In a patrol vehicle's wheel arch, the upper suspension arm and a 110 mm spring pass through the inner wall. The part wanted here shields that gap against stones and mud thrown up by the tyre.

Take the axle's line, the vehicle's centre plane and the ground as datums. The arm is up to 254 mm wide, centred on the axle. Where it passes the inner wall, it sweeps heights from about 474 to 606 mm. The spring is centred on the axle too; its cap, 116 mm across, rises there to about 640 mm at full bump. A sheet stainless liner lies 451 mm from the centre plane; it ends 150 mm ahead of the axle and is 300 to 580 mm high. It is the only support. The nose cover passes above at 700 mm. Bumps reach 3 g. Make 120 a year.

The moving arm draws the shape: an arch that stands clear of it at both ends of travel. A strip of 3 mm stainless 304, the liner's own material, is laser-cut and folded five times, four for the arch and one for a tab, then welded to the liner's edge by its front leg. Both legs are alike, so turned about, the cowl serves both sides of the vehicle.

The legs stand 300 mm apart over their outer faces. Less two sheets, that leaves 20 mm on each side of the arm. They reach down to 478 mm, within about 4 mm of the arm's lowest sweep, and the top is at 655, so 46 mm stay free above the arm at full bump, but only 12 above the spring's cap. The upper corners are cut off by 40 mm.

The strip is 74 mm wide and covers the liner's plane on both sides. The cowl weighs about 1.2 kg, and 1.4 with the rubber flap below and its screws, so a 3 g bump puts only some 41 N on the weld, which runs over about 100 mm of height. The rear leg hangs free, so this force acts about 150 mm from the weld. That makes 6.2 N m and bends the strip above the weld to about 56 MPa, where 304 bears some 200.

An arch alone lines the gap but does not close it: toward the tyre it leaves a mouth 294 mm wide and 174 high open round the arm, and stones can fly straight in. So the top has a tab on the tyre's side, 200 mm long, folded up by 25 mm and flush with the legs' edges. A 3 mm relief cut at each end lets it fold without tearing. It ends at 680 mm, 20 below the nose cover, and has three 6.6 mm holes, 90 apart and 668 mm high. They hold a flap of 3 mm rubber, 310 mm wide, that hangs on the tyre's side down to 505 mm and so lies on the arm even at full droop. The legs' edges keep it out of the spring, so the rising arm bends it toward the tyre. The flap is a piece of its own, 310 by 175 mm, to be ordered with the cowl. It goes on with three M6 screws, washers and lock nuts once the cowl stands over the arm; without it the mouth stays open. Below the arm the spring needs the room, and there stones and mud still get in.

The model, in CadQuery:

```python
"""Strut cowl. X runs fore and aft from the axle's line, Y up from the ground, and Z across toward the tyre, from a plane 441 mm off the vehicle's centre plane."""

import math
import cadquery as cq

COWL_Y = 150
THICK, WIDTH = 3, 74
BOTTOM, SHOULDER, TOP = 478, 615, 655
EDGE = WIDTH / 2  # the edge toward the tyre
BEND = 1.5 * THICK  # inside radius of the sheet's bends
TAB, TAB_TOP, RELIEF = 200, 680, 3  # the tab holds a rubber flap, which is a piece of its own
FLAP_HOLE, FLAP_HOLE_Y, FLAP_PITCH = 6.6, 668, 90  # for M6


def arch(inset):
    """The solid under the arch, with its sides and top moved in by the inset."""
    x, shift = COWL_Y - inset, inset * math.tan(math.radians(22.5))
    top_x = COWL_Y - 40 - shift
    return (
        cq.Workplane("XY")
        .polyline([
            (x, BOTTOM), (x, SHOULDER - shift), (top_x, TOP - inset),
            (-top_x, TOP - inset), (-x, SHOULDER - shift), (-x, BOTTOM),
        ])
        .close()
        .extrude(EDGE, both=True)
        .edges("|Z and (not <Y)")
        .fillet(BEND + THICK - inset)
    )


# room for the tab's bend, and a relief cut at each end
relief = cq.Workplane("XY", origin=(0, TOP, EDGE)).box(TAB + 2 * RELIEF, 4 * THICK, 6 * THICK)

tab = (
    cq.Workplane("ZY")
    .moveTo(0, TOP - THICK)
    .lineTo(EDGE - THICK - BEND, TOP - THICK)
    .tangentArcPoint((EDGE, TOP + BEND), relative=False)
    .lineTo(EDGE, TAB_TOP)
    .lineTo(EDGE - THICK, TAB_TOP)
    .lineTo(EDGE - THICK, TOP + BEND)
    .tangentArcPoint((EDGE - THICK - BEND, TOP), relative=False)
    .lineTo(0, TOP)
    .close()
    .extrude(TAB / 2, both=True)
)

flap_holes = (
    cq.Workplane("XY", origin=(0, FLAP_HOLE_Y, EDGE))
    .rarray(FLAP_PITCH, 1, 3, 1)
    .circle(FLAP_HOLE / 2)
    .extrude(2 * THICK, both=True)
)

result = arch(0).cut(arch(THICK)).cut(relief).union(tab).cut(flap_holes)
```
